Behind a motor's cooling duct sits an eight-sided shroud that carries the blower. You have its left half; the right half meets it in the upright middle plane, top and bottom. Measure z rearward from the shroud's front edge.

The duct ahead ends 1.5 mm before that edge. It is 308 across flats with corners cut back 46, and the shroud should continue its line. Rails beneath, with their faces 151 from the axis, have M4 threads at z = 19, 20 either side of the middle of the top, bottom and side. At the rear a grille has lugs on the diagonals, with faces 182.2 from the axis and M4 threads at z = 232, 9 either side. Its outer face is at z = 245. Grille and blower weigh about 4 kg and hang on this shroud alone. Screw heads must be flush. 400 a year.

A closed eight-sided tube can't come off a press brake, which is why the shroud is split. Each half is a laser-cut sheet with four bends of 45 degrees, and the two are butt-welded top and bottom into one stiff ring before painting.

The sheet is 3 mm 5052-H32, which folds and welds well. Its inside then lies on the rails at 151 mm and its outside follows the duct at 154 mm. The bends have a 20 mm outside radius. M4 heads sink 2.5 mm, so they stay flush.

Eight countersunk holes do the joining: four at z = 19 into the rails and four at z = 232 into the grille's lugs. The sheet is 253 mm long and ends 8 mm behind the grille's face, which shields its edge.

CAD program (CadQuery, mm):

```python
"""Left shroud half."""

import math
import cadquery as cq

CLEARANCE = {3: 3.4, 4: 4.5, 5: 5.5, 6: 6.6, 8: 9.0, 10: 11.0}
SUNK_HEAD = {4: 8.96, 5: 11.2}  # ISO 10642
DUCT_W, DUCT_CORNER, DUCT_R, SHEET_T = 308, 46, 20, 3
SEAM_SCREW_SPAN = 40
SHROUD_AT, SHROUD_L, SHROUD_SCREW_Z = 579, 253, 19
GRILLE_AT = 818
LUG_SCREW_SPAN = 18
LUG_SCREW_Z = -7


def on_side(angle, distance):
    """The flat that looks toward angle, with x across it and y along the duct."""
    a = math.radians(angle)
    out = (math.cos(a), math.sin(a), 0)
    return cq.Workplane(
        cq.Plane(
            origin=(distance * out[0], distance * out[1], 0),
            xDir=(-out[1], out[0], 0),
            normal=out,
        )
    )


PLAIN_SIDE, TOP, BOTTOM = 0, 90, 270
FACET = (DUCT_W - DUCT_CORNER) / math.sqrt(2)


def countersink(body, flat, places, size, depth):
    return (
        body.copyWorkplane(flat)
        .pushPoints(places)
        .cskHole(CLEARANCE[size], SUNK_HEAD[size], 90, depth)
    )


def duct_prism(inset=0.0):
    """The octagon of ducts and shroud, an inset inside their outer face."""
    width, facets = DUCT_W - 2 * inset, 2 * (FACET - inset)
    diamond = (
        cq.Workplane("XY")
        .transformed(rotate=(0, 0, 45))
        .rect(facets, facets)
        .extrude(SHROUD_L)
    )
    return (
        cq.Workplane("XY")
        .rect(width, width)
        .extrude(SHROUD_L)
        .intersect(diamond)
        .edges("|Z")
        .fillet(DUCT_R - inset)
    )


half = cq.Workplane("XY").box(DUCT_W, 2 * DUCT_W, SHROUD_L, centered=(False, True, False))
part = duct_prism().cut(duct_prism(SHEET_T)).intersect(half)

seam, lug = SEAM_SCREW_SPAN / 2, LUG_SCREW_SPAN / 2
grille_screw_z = GRILLE_AT + LUG_SCREW_Z - SHROUD_AT

SHROUD_SCREWS = [(PLAIN_SIDE, (-seam, seam)), (TOP, (-seam,)), (BOTTOM, (seam,))]
for angle, across in SHROUD_SCREWS:
    places = [(x, SHROUD_SCREW_Z) for x in across]
    part = countersink(part, on_side(angle, DUCT_W / 2), places, 4, SHEET_T)

for angle in (PLAIN_SIDE + 45, BOTTOM + 45):
    places = [(-lug, grille_screw_z), (lug, grille_screw_z)]
    part = countersink(part, on_side(angle, FACET), places, 4, SHEET_T)

result = part
```
